An attendant steers a stair climber by two tall posts. Each post bends most where it meets its foot, and a stiffener is wanted on its rear side.

Heights are from the foot's upper face:
- The post is S355 tube, 32 mm outside with a 2 mm wall.
- The foot is a 5 mm steel plate that reaches 26 mm behind the post's rear surface.
- Strap and rail fittings on the post begin at 324 mm.
- The load is 300 N on the handle, fore or aft, at 812 mm.
- The stiffener is joined permanently to post and foot, and coated with them. It must not catch clothing.
- 300 a year, two per machine.

Without help the tube sees 300 × 812 / 1,331 = 183 MPa at its foot, right at the weld. A flat rib behind it deepens the section there. It is laser-cut from 4 mm S355, like the post.

At the foot the rib is 24 mm wide, which leaves 2 mm of plate for the weld. Tube and rib together have a section modulus of about 2,480 mm³, so the stress falls to 98 MPa.

The rib is 280 mm high and stops below the fittings. Above it the bare tube carries 300 × 532 / 1,331 = 120 MPa, now the highest value in the post and away from the foot's weld.

The width tapers from 24 mm to 4 mm at the top, following the falling need and avoiding a sudden change of stiffness. The lowest 8 mm of the rear edge is straight, and the top corner is rounded 2 mm.

The part in CadQuery (millimetres):

```python
"""Gusset."""

import cadquery as cq

GUSSET_W, GUSSET_H, LUG_T = 24, 280, 4

gusset = (
    cq.Workplane("XZ")
    .polyline([(0, 0), (GUSSET_W, 0), (GUSSET_W, 8), (4, GUSSET_H), (0, GUSSET_H)])
    .close()
    .extrude(LUG_T / 2, both=True)
    .faces(">Z")
    .edges(">X")
    .fillet(2)
)

result = gusset
```
